A small servo's case is open at the bottom, and this part closes it, 200,000 times a year. The opening is 40.4 x 20.5 mm outside, 40.7 over its raised end panels, with a rebate 39.4 x 19.3 mm and 0.6 deep above the seam; four 2 mm screws with heads 4.2 x 1.7 mm come from below on 36 x 16 mm, and their heads may lie no more than 6.5 mm under the seam. A 35.5 x 17.4 mm circuit board, its corners cut away beyond 15.4 mm along and 5.4 mm across from the case's centre, lies with its underside 0.1 mm above the seam, small parts facing down, and must be held up at its long edges, while a soft grommet, 6.0 wide in the end wall and 8.0 wide over 1.8 mm behind it, must be squeezed to 3.1 mm high, up to 0.6 above the seam, and must not be pushed inward.

I make a shallow tray in glass-filled nylon, which stays stiff between four corner screws. It is moulded in a straight-pull tool, with the core forming the lip and the inside. The lip is 39.2 x 19.1 mm, so it enters the rebate with 0.1 mm a side.

The floor is 1.1 mm thick and its inner face lies 2.5 mm below the seam. That leaves 2.6 mm under the board for its parts. Four ribs rise from the floor to the board's long edges and carry it.

Screw bosses stay solid in the corners, with low pads under the heads, which end up 5.6 mm below the seam. The end wall has a 6.0 mm notch whose bottom is the floor, so tightening the screws squeezes the grommet. A rib 0.7 mm high stands 0.1 mm behind it and stops it from being pushed in.

The model, in build123d:

```python
"""Bottom cover, the right way up: z = 0 is level with the outer faces of the screw heads, and the seam is at z = 5.6."""

from collections import namedtuple
from build123d import *

case_l = 40.7
corner_r, edge_r, blend_r = 0.8, 0.3, 0.2
wall_draft, steep_draft = 0.5, 1.0
cover_z = 2.0
lower_seam_z = 5.6
seam_chamfer = 0.1
cover_l, cover_w = 40.3, 20.3
wall = 1.1
rib_t = 0.9
inside_r = 0.4
mould_play = 0.1
lip_l = 39.2
lip_w = 19.1
lip_r = 0.5
cover_lip_z = 6.2
seat_z = 24.5  # motor and potentiometer bear here
screw_l, screw_w = 36.0, 16.0
screw_hole_d = 2.3
screw_boss_r = 2.1
ledge_xs, ledge_y = (-4.9, 13.0), 7.9  # ribs that hold the board
motor_l = 17.0
board_t = 0.8
board_gap = 1.0  # air between its copper and the motor, whose tags take up any error in length before they are soldered
board_z = seat_z - motor_l - board_gap
floor_z = cover_z + wall
notch_w, notch_h = 6.0, cover_lip_z - floor_z
lead_z = floor_z + notch_h / 2
flange_t = 1.8
neck_l = wall
grommet_x = cover_l / 2 - neck_l
jaw_t = 0.8
backstop_h = 0.7
Screw = namedtuple("Screw", "d length head_d head_h")
case_screw = Screw(2, 32, 4.2, 1.7)
UP = (Align.CENTER, Align.CENTER, Align.MIN)
screw_places = [(i * screw_l / 2, j * screw_w / 2) for i in (-1, 1) for j in (-1, 1)]


def level(z):
    return Plane.XY.offset(z)


def edges_at(part, z):
    """The edges that lie flat at height z."""
    return part.edges().filter_by(lambda e: abs(e.bounding_box().min.Z - z) + abs(e.bounding_box().max.Z - z) < 1e-3)


def drafted(outline, z0, z1, angle, end_r=0.0):
    """The outline at z0, carried up or down to z1 and narrowing by the draft angle; end_r rounds its far edges."""
    with BuildPart() as prism:
        extrude(level(z0) * outline, abs(z1 - z0), dir=(0, 0, z1 - z0))
        sides = prism.faces().filter_by(Plane.XY, reverse=True)
        draft(sides, Plane((0, 0, z0), z_dir=(0, 0, z1 - z0)), angle)
        if end_r:
            fillet(edges_at(prism, z1), end_r)
    return prism.part


def room_outline(length, width):
    """The room in a case piece, with a screw boss left in each corner."""
    with BuildSketch() as room:
        Rectangle(length, width)
        with GridLocations(length, width, 2, 2):
            RectangleRounded(length - screw_l + 2 * screw_boss_r, width - screw_w + 2 * screw_boss_r, screw_boss_r, mode=Mode.SUBTRACT)
        fillet(room.vertices().filter_by(lambda v: max(abs(v.X) - length / 2, abs(v.Y) - width / 2) > -1e-3), inside_r + blend_r)
    return room.sketch


with BuildPart() as cover:
    with BuildSketch(mode=Mode.PRIVATE) as outline:
        RectangleRounded(cover_l, cover_w, corner_r)
    add(drafted(outline.sketch, lower_seam_z, cover_z, wall_draft, blend_r))
    chamfer(edges_at(cover, lower_seam_z), seam_chamfer)
    # Lip that enters the middle case
    with BuildSketch(level(lower_seam_z)):
        RectangleRounded(lip_l, lip_w, lip_r)
    extrude(amount=cover_lip_z - lower_seam_z)
    chamfer(edges_at(cover, cover_lip_z), seam_chamfer)
    add(drafted(room_outline(cover_l - 2 * wall, cover_w - 2 * wall), cover_lip_z, floor_z, steep_draft, inside_r), mode=Mode.SUBTRACT)
    # Ribs under the board's edges
    rib_w = cover_w / 2 - wall + 0.2 - ledge_y
    with BuildSketch(level(floor_z)):
        with Locations(*[(x, j * (ledge_y + rib_w / 2)) for x in ledge_xs for j in (-1, 1)]):
            Rectangle(rib_t + 0.1, rib_w)
    extrude(amount=board_z - board_t - floor_z, taper=steep_draft)
    # Pads under the screw heads
    with Locations(*[(x, y, case_screw.head_h) for x, y in screw_places]):
        Cylinder(screw_boss_r - edge_r, cover_z - case_screw.head_h, align=UP)
        Cylinder(screw_hole_d / 2, cover_lip_z, align=UP, mode=Mode.SUBTRACT)
    # Notch for the grommet, and a low rib that keeps it from being pushed in
    with Locations((case_l / 2, 0, lead_z)):
        Box(4 * wall, notch_w, notch_h, mode=Mode.SUBTRACT)
    with Locations((grommet_x - flange_t - mould_play - jaw_t / 2, 0, floor_z)):
        Box(jaw_t, notch_w, backstop_h, align=UP)

result = cover.part
```
